A model satellite's wing hangs on two friction hinges. Each hinge needs a seat that holds it off the body's polished wall.

Datum: the hinge pin, taken as level and parallel to the wall. The hinge leaf is 70 mm wide and 6 mm thick and reaches 32 mm below the pin, its seat is 8 mm behind the pin, and it has two M5 threads 48 mm apart, 21 mm below the pin. When the wing is raised, parts on its inner edge sweep a 20 mm radius round the pin and, at the hinges, come down to 10 mm below it in front of the wall. Keep about 3 mm from the wall.

Below the leaf a rubber buffer, 20 mm across, sits 50 mm under the pin and stops the open wing. The wall is backed by steel, together 4.2 mm thick; the steel has two 5.5 mm holes on the hinge's centre line, 20 and 36 mm below the pin. No screw may show.

The worst moment is 11 N m, from the hinge's friction, and acts either way. Indoors; four a year.

The swept radius sets the depth: 20 mm plus 3 mm of air puts the pin 23 mm from the wall. Less the hinge's 8 mm, that leaves a block 15 mm thick, sawn from aluminium flat bar.

It is 70 mm wide, like the leaf. Its top is 12 mm below the pin, so the wing's edge passes above it, and its foot is at 62 mm, so the buffer sits wholly on it.

All the screws' heads are hidden. The leaf's two M5 go in from the wall side, countersunk, before the block is mounted. The block itself is tapped M5 for two screws from inside the body.

If these two threads ran right through the block, the lower one would open at the front in the bare 8 mm between leaf and buffer, where its screw's end could be seen. So both holes are blind, drilled 11.4 mm deep from the wall side and tapped 9 mm, for M5 x 12 screws, which reach 7.8 mm into the block. The drill's point leaves 2.3 mm of metal at the front.

The leaf's own threads are open at the front. Its M5 x 20 screws end 1 mm below the leaf's face and can be seen there when the wing is raised, so once they are in, both mouths must be filled flush in the leaf's colour.

When the wing is lowered, the block tips about its lower edge, and 11 N m puts about 190 N on the upper screw. When the wing is raised, it tips about its top edge, and the lower screw takes about 410 N, still little for an M5. Gold anodising matches the wall.

The part in FreeCAD (millimetres):

```python
"""Root bracket. It holds a root hinge off the wall, so that the wing's edge swings down behind the pin.

The origin is on the wall, 23 mm behind the pin: X along the pin, Y up, Z out from the wall.
"""

import math
import FreeCAD as App
import Part
from FreeCAD import Vector


def tan(a):
    return math.tan(math.radians(a))


PITCH = {3: 0.5, 4: 0.7, 5: 0.8, 6: 1.0, 8: 1.25}
CORE = {3: 2.5, 4: 3.3, 5: 4.2, 6: 5.0, 8: 6.8}
CLEAR = {3: 3.4, 3.5: 3.9, 4: 4.5, 5: 5.5, 6: 6.6, 8: 9.0, 10: 11.0}  # ISO 273 medium
SINK = 2.24  # ISO 10642 head, times the thread
POINT = 118
LEAD_IN = 0.4
ROOT_HINGE_WIDTH, ROOT_HINGE_HOLE_X, ROOT_HINGE_HOLE_Y = 70, 21, 24  # holes from the pin
BRACKET_H, BRACKET_D, BRACKET_TOP, BRACKET_SCREW_Z = 50, 15, -12, (-20, -36)  # top and screws: heights from the pin, along Y
UP = Vector(0, 0, 1)


def countersunk(part, at, size, wall):
    return drill(part, at, CLEAR[size], wall + 0.5, sink=SINK * size)


def tapped(part, at, size, thread):
    sink = size + LEAD_IN if thread > 2 * size else 0
    return drill(part, at, CORE[size], thread + 3 * PITCH[size], size, thread, sink)


def drill(part, at, d, depth, tap=0, thread=0, sink=0):
    """Drills a hole up into the part and returns the part."""
    part = part.cut(Part.makeCylinder(d / 2, depth, at, UP))
    if tap:
        part = part.cut(Part.makeCylinder(tap / 2, thread, at, UP))
    if sink:
        part = part.cut(Part.makeCone(sink / 2, 0, sink / 2, at, UP))
    return part.cut(Part.makeCone(d / 2, 0, d / 2 / tan(POINT / 2), at + UP * depth, UP))


bracket = Part.makeBox(ROOT_HINGE_WIDTH, BRACKET_H, BRACKET_D, Vector(-ROOT_HINGE_WIDTH / 2, BRACKET_TOP - BRACKET_H, 0))
for s in (-1, 1):
    bracket = countersunk(bracket, Vector(s * ROOT_HINGE_HOLE_Y, -ROOT_HINGE_HOLE_X, 0), 5, BRACKET_D)
for z in BRACKET_SCREW_Z:
    bracket = tapped(bracket, Vector(0, z, 0), 5, 9)  # blind, for M5 x 12 screws, so that none shows at the front

result = bracket.removeSplitter()
Part.show(result)
```
